Behind the robot's right flank a dark gap, 11 mm wide and wider toward the rear at the top, frames a separate panel. This part is what one sees in the gap, and it carries what surrounds it.

Datum: floor midway between the wheels; x right, y rearward, z up. All covers are 4 mm thick and follow one curved skin. The side shell's opening has front corners at (y −162, z 314) and (4, 1,170) and runs back to the door.

M4 screws to hold:
- flank panel: (y 58, z 1,078), (−2, 493), and on the back (x 138, z 493);
- rear door: x 109, z 345, 775 and 1,205;
- stop-button housing: x 109, z 1,252.

One more M4 screw passes through to a frame bracket at x 138, z 1,158. Light leads with 8 mm plugs come through at (y −40, z 514), (118, 1,157) and (10, 453); their junction block pegs in at (10, 580). Thirty a year.

It has to follow the skin closely, because four covers rest on it. So it is formed, from 5 mm ABS, since the sheet thins as it is drawn: a loss of a fifth leaves the 4 mm wall of the model. Its outer face lies against the mould, 4.1 mm under the skin: the covers' thickness and a thin glue line. Black sheet needs no paint, and a scratch in the gap stays black.

The outline laps 10 mm behind the side shell's opening, which is the glue strip that joins the two. At the rear it runs on to 100 mm from the centre line, so the door and the stop housing overlap it and find their threads there.

Those threads are seven M4 inserts, 4 mm long, in 5 mm holes; the formed wall is just thick enough for them if it keeps its 4 mm there, so it is measured at these seven places on the first forming. The screw to the frame gets a 6.5 mm hole, so the whole side can be shifted before tightening. Four 8.5 mm holes take the three leads and the junction's peg. A long window is routed out of the middle.

The model, in CadQuery:

```python
"""Right flank liner."""

import math
import cadquery as cq

WALL = 4  # formed covers
BOND = 0.2  # glue line
LEAN = 13.5  # front panel, back from upright
FACE_Y, FACE_Z = -135, 874  # front panel's face, at the middle of the screen
ROOF_SLOPE = 20  # shoulder, rising to the rear
NECK_Y, NECK_FOOT = 116, 1271
SHOULDER_R = 60  # from the front panel into the shoulder
PANEL_EDGE = 7
BEVEL_X, BEVEL_ANGLE, BLEND = 206, 43, 9  # the bevels beside the front panel: where they start, their angle, their rounding
PLAN = [(0, 272, -260, 342, 2.45), (150, 272, -260, 342, 2.45), (250, 272, -255, 342, 2.45), (350, 270, -220, 329, 2.28), (480, 265, -165, 305, 2.16), (620, 257, -120, 291, 2.15),
        (770, 246, -90, 284, 2.15), (1040, 226, -40, 281, 2.15), (1200, 216, -10, 281, 2.15), (1400, 212, 10, 281, 2.15)]
RIM_PLAN = (BEVEL_X, 0, 270, 2.15)  # upper edge of the rim round the shoulder
DOOR_SCREW_X = 109
DOOR_SCREW_Z = (345, 775, 1205)
HOUSING_SCREW_Z = 1252
BAND, BAND_CORNER_R = 11, 14  # dark gap round the panel
FLANK_FOOT, FLANK_FOOT_Y, FLANK_LEAN, FLANK_DROP = 325, -149, 11, 72  # its upper edge runs so far under the shoulder
BAND_WIDE_Y, BAND_DROP = 125, 38  # the upper gap widens to the rear
LINER_LAP, LINER_X, LINER_WINDOW = 10, 100, ((70, 540), (150, 540), (150, 1020), (105, 1020))
LINER_BACK = 2 * WALL + BOND / 2  # its inner face, under the skin
LEAD_YZ = [(-40, 514), (118, 1157), (10, 453)]
LEAD_HOLE = 8.5
JUNCTION_YZ = (10, 580)
INSERT_HOLE = {3: 4, 4: 5}
FLOAT_HOLE = 6.5
PLATE = 5
BRACKET_HOLE = 18
BRACKET_GAP = 0.25
POST_TOP = 1135
NECK_PLATE_TOP = POST_TOP + PLATE


def sin(degrees):
    return math.sin(math.radians(degrees))


def cos(degrees):
    return math.cos(math.radians(degrees))


def tan(degrees):
    return math.tan(math.radians(degrees))


def face_y(z, depth=0):
    """Where the front panel's plane, or one so far behind it, lies at a height."""
    return FACE_Y + (z - FACE_Z) * tan(LEAN) + depth / cos(LEAN)


def roof_z(y, depth=0):
    """Height of the shoulder's plane, or of one so far under it."""
    return NECK_FOOT + (y - NECK_Y) * tan(ROOF_SLOPE) - depth / cos(ROOF_SLOPE)


def shoulder_corner(depth):
    """Where those two planes meet: y, z."""
    y = face_y(roof_z(0, depth), depth) / (1 - tan(LEAN) * tan(ROOF_SLOPE))
    return y, roof_z(y, depth)


def plan_at(z):
    """The row of PLAN at any height, on a fair curve through its rows."""
    k = min(max(sum(row[0] <= z for row in PLAN) - 1, 0), len(PLAN) - 2)
    before, a, b, after = PLAN[max(k - 1, 0)], PLAN[k], PLAN[k + 1], PLAN[min(k + 2, len(PLAN) - 1)]
    h = b[0] - a[0]
    t = (z - a[0]) / h
    return [(1 + 2 * t) * (1 - t) ** 2 * a[i] + t * t * (3 - 2 * t) * b[i]
            + h * t * (1 - t) * ((1 - t) * (b[i] - before[i]) / (b[0] - before[0]) - t * (after[i] - a[i]) / (after[0] - a[0])) for i in (1, 2, 3, 4)]


def off_plan(x, y, half, widest, back, n):
    """How far a point lies outside a plan's curve."""
    u, v = abs(x) / half, max(y - widest, 0) / (back - widest)
    size = (u ** n + v ** n) ** (1 / n) + 1e-9
    return (size - 1) / (math.hypot((u / size) ** (n - 1) / half, (v / size) ** (n - 1) / (back - widest)) + 1e-12)


def off_bevel(x, y, z):
    """How far a point lies outside the bevel, which runs up beside the front panel and on round the shoulder."""
    cy, cz = shoulder_corner(SHOULDER_R)
    turn = min(max(math.degrees(math.atan2(z - cz, cy - y)), LEAN), 90 - ROOF_SLOPE)
    front, top = ((cy - y) * cos(a) + (z - cz) * sin(a) for a in (LEAN, 90 - ROOF_SLOPE))
    depth = SHOULDER_R - max(front, top, (cy - y) * cos(turn) + (z - cz) * sin(turn))
    return off_plan(x, y, *RIM_PLAN) * sin(BEVEL_ANGLE) - (depth - PANEL_EDGE) * cos(BEVEL_ANGLE)


def off_skin(x, y, z):
    """How far a point lies outside the torso: its flank and its bevel, with the edge between them rounded."""
    a, b = off_plan(x, y, *plan_at(z)), off_bevel(x, y, z)
    return max(a, b) + max(BLEND - abs(a - b), 0) ** 3 / (6 * BLEND ** 2)


def meet(surface, start, way, reach=600):
    """Where a line from inside meets a surface, and the surface's normal there."""
    near, far = 0, reach
    for _ in range(26):
        middle = (near + far) / 2
        near, far = (middle, far) if surface(*(s + w * middle for s, w in zip(start, way))) < 0 else (near, middle)
    x, y, z = (s + w * near for s, w in zip(start, way))
    slope = [surface(x + i, y + j, z + k) - surface(x - i, y - j, z - k) for i, j, k in ((0.1, 0, 0), (0, 0.1, 0), (0, 0, 0.1))]
    return cq.Vector(x, y, z), cq.Vector(*slope).normalized()


SKIN_LEVELS = [45 * math.sinh(4.02 * k / 72) - 8 for k in range(73)]  # sections under the shoulder, close together over the rim


def section_point(level, turn):
    """The skin's point and normal in a section so far under the shoulder, so many degrees round from the front."""
    return meet(off_skin, (0, NECK_Y, NECK_FOOT - level), (sin(turn), -cos(turn), -cos(turn) * section_rise(level)))


def section_rise(level):
    """Sections lie along the shoulder at the top, and level at the foot."""
    return tan(ROOF_SLOPE) * cos(90 * level / SKIN_LEVELS[-1]) ** 2


def flank_section(level):
    """The right side's points, close together over the bevel's edge."""
    z = NECK_FOOT - level
    for _ in range(8):
        half = plan_at(z)[0]
        y = face_y(z, PANEL_EDGE + (half - BEVEL_X) * tan(BEVEL_ANGLE))
        z = NECK_FOOT - level + (y - NECK_Y) * section_rise(level)
    near_rim = math.exp(-level / 22)
    edge = math.degrees(math.atan2(half, NECK_Y - y - 20 * near_rim))
    fine = math.degrees(12 + 14 * near_rim) / math.hypot(half, NECK_Y - y)
    first = math.degrees(math.atan2(BEVEL_X - 45, NECK_Y - face_y(z) + 35))
    before, after = math.asinh((edge - first) / fine), math.asinh((160 - edge) / fine)
    return [section_point(level, edge + fine * math.sinh((after + before) / 2 * k / 32 + (after - before) / 2 * (k / 32) ** 2)) for k in range(-32, 33)]


def lofted(sections, inset, way):
    """A solid behind the smooth face that runs through sections, so far inside them."""
    points = [[point - normal * inset for point, normal in section] for section in sections]
    return cq.Solid.extrudeLinear(cq.Face.makeSplineApprox(points, tol=0.05, minDeg=3, maxDeg=3), cq.Vector(*way))


FLANK_SECTIONS = [flank_section(level) for level in SKIN_LEVELS]


def skin(inset):
    """The torso's right side as one solid, so far inside its outer face."""
    return lofted(FLANK_SECTIONS, inset, (-250, -38, 28))


def from_side(corners, start):
    """All that lies right of x = start behind corners (y, z), or (y, z, radius) where they are rounded."""
    body = (
        cq.Workplane("YZ", origin=(start, 0, 0))
        .polyline([corner[:2] for corner in corners])
        .close()
        .extrude(300 - start)
    )
    for y, z, radius in (corner for corner in corners if len(corner) > 2):
        body = body.edges(cq.selectors.NearestToPointSelector(((start + 300) / 2, y, z))).fillet(radius)
    return body


def drill(body, places, diameter, depth=12):
    """Holes through a wall, each along its place's axis."""
    for place in places:
        body = body.cut(cq.Workplane(place).workplane(offset=-depth).circle(diameter / 2).extrude(2 * depth))
    return body


def sunk(places, depth):
    return [cq.Plane(place.toWorldCoords((0, 0, -depth)), place.xDir, place.zDir) for place in places]


def seat(point, normal):
    """A place on an upright face: z along its normal, x level."""
    return cq.Plane(point, cq.Vector(0, 0, 1).cross(normal), normal)


def on_flank(y, z):
    return seat(*meet(off_skin, (0, y, z), (1, 0, 0)))


def on_back(x, z):
    return seat(*meet(off_skin, (x, NECK_Y, z), (0, 1, 0)))


def cover_screw(place, wall=WALL):
    """A level screw into the upright bracket behind a place on a cover."""
    behind = place.toWorldCoords((0, 0, -wall - BRACKET_GAP))
    level = cq.Vector(place.zDir.x, place.zDir.y, 0).normalized()
    return seat(cq.Vector(behind.x, behind.y, place.origin.z) + level * (wall + BRACKET_GAP), level)


LINER_SCREWS = [cover_screw(on_back(138, NECK_PLATE_TOP + BRACKET_HOLE), LINER_BACK)]
FLANK_SCREWS = [on_flank(58, 1078), on_flank(-2, 493), on_back(138, 493)]
DOOR_SCREWS = [on_back(DOOR_SCREW_X, z) for z in DOOR_SCREW_Z]
HOUSING_SCREWS = [on_back(DOOR_SCREW_X, HOUSING_SCREW_Z)]
LINER_INSERTS = sunk(FLANK_SCREWS + DOOR_SCREWS + HOUSING_SCREWS, WALL)
LIGHT_LEADS, JUNCTION_HOLE = [on_flank(*lead) for lead in LEAD_YZ], on_flank(*JUNCTION_YZ)

REAR = 380  # behind everything


def flank_corners(grow):
    """Front corners of the flank panel, or of an outline so much larger: the lower and the upper one."""
    z0 = FLANK_FOOT - grow
    y0 = FLANK_FOOT_Y - grow / cos(FLANK_LEAN) - grow * tan(FLANK_LEAN)
    drop = FLANK_DROP - grow / cos(ROOF_SLOPE)
    z1 = (roof_z(y0 - z0 * tan(FLANK_LEAN)) - drop) / (1 - tan(FLANK_LEAN) * tan(ROOF_SLOPE))
    return (y0, z0), (y0 + (z1 - z0) * tan(FLANK_LEAN), z1)


def band_corners(grow):
    """Outer edge of the dark gap, from the lower rear end round to the upper one."""
    foot, top = flank_corners(BAND + grow)
    radius, drop = BAND_CORNER_R + BAND + grow, BAND_DROP - grow
    return [(REAR, foot[1]), (*foot, radius), (*top, radius), (BAND_WIDE_Y, roof_z(BAND_WIDE_Y) - drop, 200), (REAR, roof_z(REAR) - drop)]


def make_right_flank_liner():
    """Black backing, glued into the side shell: it shows in the gap, and carries the flank panel, its lights and the door."""
    window = from_side([(*corner, 15) for corner in LINER_WINDOW], LINER_X)
    outline = from_side(band_corners(LINER_LAP), LINER_X).cut(window)
    liner = cq.Workplane(obj=skin(LINER_BACK - WALL)).intersect(outline).cut(cq.Workplane(obj=skin(LINER_BACK)))
    liner = drill(liner, LINER_INSERTS, INSERT_HOLE[4])
    liner = drill(liner, LINER_SCREWS, FLOAT_HOLE)
    return drill(liner, [*LIGHT_LEADS, JUNCTION_HOLE], LEAD_HOLE)


result = make_right_flank_liner()
```
